The plate between a spindle box and its linear guides, 12 a year. Take x from the box's front face, y from the spindle's axis.

Below are four guide blocks, 44 mm wide, at x 42 and 213, y ±85. Each has M5 threads 36 mm apart in x and 32 in y, 6 mm deep. A ball nut's bracket, 60 mm wide, hangs from x 110 to 152, with M8 threads at x 120 and 142, y ±18; it pushes with 3 kN. Above sits the box, 255 × 200 mm, flat underneath, whose M10 screws come down at x 42 and 213, y ±82. The box must keep its alignment when it is refitted.

Two inductive switches with a 5 mm range lie 3 mm under the plate at y 113 to 131, centred at x −10 and 353. They must see the plate when it has moved 15 mm forward or 105 mm back. Chips and oil occur.

The plate ties guides, feed nut and spindle box together, and its flatness sets the spindle's alignment. C45 plate is flame-cut, ground on both faces, milled and blackened. It is 255 × 244 × 16 mm.

The box covers the top, so every screw from above must be sunk: the M5 heads in 5.5 mm deep counterbores, the M8 heads in 8.5 mm. The M10 holes are threaded in the plate itself, since guide blocks lie right below them.

The plate is not symmetrical. It reaches y −112 on one side, just past the blocks, but y 132 on the other, to cover the switches. With 112 there too, they would see nothing.

Two 8 mm dowels at x 145, y ±82 locate the box. Their holes are reamed through plate and box while the two are screwed together and aligned, so the pair stays together.

The part in CadQuery (millimetres):

```python
"""Slide plate. The box's front face is at x = 790 here, so take 790 off for the brief's x; z = 0 is the underside."""

import cadquery as cq

RAIL_20 = dict(w=20, h=17.5, waist=14.4, hole=6, head=9.5, sink=8.5, top=30, gap=4.6, wide=44, long=77, steel=50, along=36, across=32, thread=5, deep=6)
BOX_X0, BOX_X1 = 790, 1045  # ends of the spindle box and its slide plate
Z_RAIL_Y = 85
Z_BLOCKS = (832, 1003)
SLIDE_T = 16
SLIDE_Y = (-112, 132)
BRACKET_X = 900
BRACKET_HOLES = [(BRACKET_X + x, y) for x in (10, 32) for y in (-18, 18)]
BOX_SCREWS, BOX_DOWELS = [(x, y) for x in Z_BLOCKS for y in (-82, 82)], [(935, -82), (935, 82)]
CLEAR = {3: 3.4, 4: 4.5, 5: 5.5, 6: 6.6, 8: 9, 10: 11, 12: 13.5}
SINK = {5: 10, 6: 11, 8: 15, 10: 18, 12: 20}


def block_holes(size):
    return [(a * size["along"] / 2, b * size["across"] / 2) for a in (-1, 1) for b in (-1, 1)]


SLIDE_HOLES = [(x + a, s * Z_RAIL_Y + b) for s in (-1, 1) for x in Z_BLOCKS for a, b in block_holes(RAIL_20)]

result = (
    cq.Workplane("XY", origin=(BOX_X0, SLIDE_Y[0], 0))
    .box(BOX_X1 - BOX_X0, SLIDE_Y[1] - SLIDE_Y[0], SLIDE_T, centered=False)
    .copyWorkplane(cq.Workplane("XY", origin=(0, 0, SLIDE_T)))
    .pushPoints(SLIDE_HOLES)
    .cboreHole(CLEAR[5], SINK[5], 5.5)
    .pushPoints(BRACKET_HOLES)
    .cboreHole(CLEAR[8], SINK[8], 8.5)
    .pushPoints(BOX_SCREWS)
    .hole(10)
    .pushPoints(BOX_DOWELS)
    .hole(8)
)
```
